Two lead-acid blocks must slide out of the back of a waiter robot as one pack, and this part is the base that carries them. Its datum is the robot's axle line on the chassis's flat top, y to the rear. The blocks stand side by side, each 77 mm wide, 181 mm long and 6.4 kg, centred at y = 38. Two straps over them need M5 threads at x ±38.5, y -74 and 150, and a power connector needs two M3 at x -18, y 168.5 and 187.5. In front, a fixed angle with its upright at y -84.5 and a lip 20.5 mm above the chassis must hold the pack down; at the back, two M5 screws go into the chassis at x ±65, y 155. The hatch is 196 mm wide. 200 a year.

The pan lies flat on the chassis, so it needs no bending strength of its own. It has to keep the blocks together, hold the studs and slide. A U-shaped tray of 2 mm S235, laser-cut, bent twice and zinc plated, does this.

It is 162 mm wide outside, which gives the 154 mm of battery 2 mm of room on each side and passes the hatch easily. The sides are 20 mm high: they keep the blocks in line, and their front ends slip under the angle's lip, which stands 0.5 mm above them. The nose is thus held without a screw that nobody could reach. The sides' front corners are rounded to a radius of 2 mm, the same as the inside of the angle's bend: square ones would foul that bend by 0.12 mm.

The ends stay open. At 282 mm long, the pan reaches past the blocks to the rear, where its two 5.5 mm screw holes and the connector are in reach from the hatch. Straps and connector sit on studs clinched into drilled holes, so no loose nuts lie underneath.

The model, in FreeCAD:

```python
"""Battery pan, lying on its side: x points down, from the sides' top edges to the underside at 20;
y points to the rear, from the pan's middle, 57 behind the axle line; z points to the robot's left, from the right side's outer face."""

import FreeCAD as App
import Part
from FreeCAD import Vector

SIDES = (1, -1)  # the robot's left, then its right
CLEAR = {3: 3.4, 4: 4.5, 5: 5.5, 6: 6.6, 8: 9, 10: 10.6}  # clearance holes
SHEET_T = 2
BATTERY = (181, 77, 167)
BATTERY_Y = 38
BATTERY_X = BATTERY[1] / 2
STRAP_SCREW_X = 112
PAN, PAN_Y, PAN_SCREWS = (162, 282, 20), 57, [(s * 65, 155) for s in SIDES]
PAN_NOSE_R = 2  # the sides' front corners, as the inside of the angle's bend
CONNECTOR_AT = (-18, 178)
CONNECTOR_HOLES = 19


def grid(dx, dy):
    return [(sx * dx / 2, sy * dy / 2) for sx in SIDES for sy in SIDES]


def block(inset, r):
    """The pan's outline as a solid, inset from its underside and sides, with its two bends rounded."""
    depth = PAN[2] - inset
    box = Part.makeBox(depth, PAN[1], PAN[0] - 2 * inset, Vector(0, -PAN[1] / 2, inset))
    bends = [e for e in box.Edges
             if abs(e.CenterOfMass.x - depth) < 1e-4 and abs(e.CenterOfMass.y) < 1e-4
             and abs(e.Length - PAN[1]) < 1e-4]
    return box.makeFillet(r, bends)


PAN_STUDS = {5: [(x, BATTERY_Y + y) for x, y in grid(2 * BATTERY_X, 2 * STRAP_SCREW_X)],
             3: [(CONNECTOR_AT[0], CONNECTOR_AT[1] + s * CONNECTOR_HOLES / 2) for s in SIDES]}


def on_pan(points):
    return [(x + PAN[0] / 2, y - PAN_Y) for x, y in points]


blank = block(0, 2 * SHEET_T).cut(block(SHEET_T, SHEET_T))
holes = [Part.makeCylinder(d / 2, SHEET_T + 2, Vector(PAN[2] - SHEET_T - 1, y, z), Vector(1, 0, 0))
         for d, points in [*PAN_STUDS.items(), (CLEAR[5], PAN_SCREWS)]
         for z, y in on_pan(points)]
blank = blank.cut(Part.makeCompound(holes))

noses = [e for e in blank.Edges
         if abs(e.CenterOfMass.x) < 1e-4 and abs(e.CenterOfMass.y + PAN[1] / 2) < 1e-4]
pan = blank.makeFillet(PAN_NOSE_R, noses)  # top front corner of each side
result = pan
Part.show(result)
```
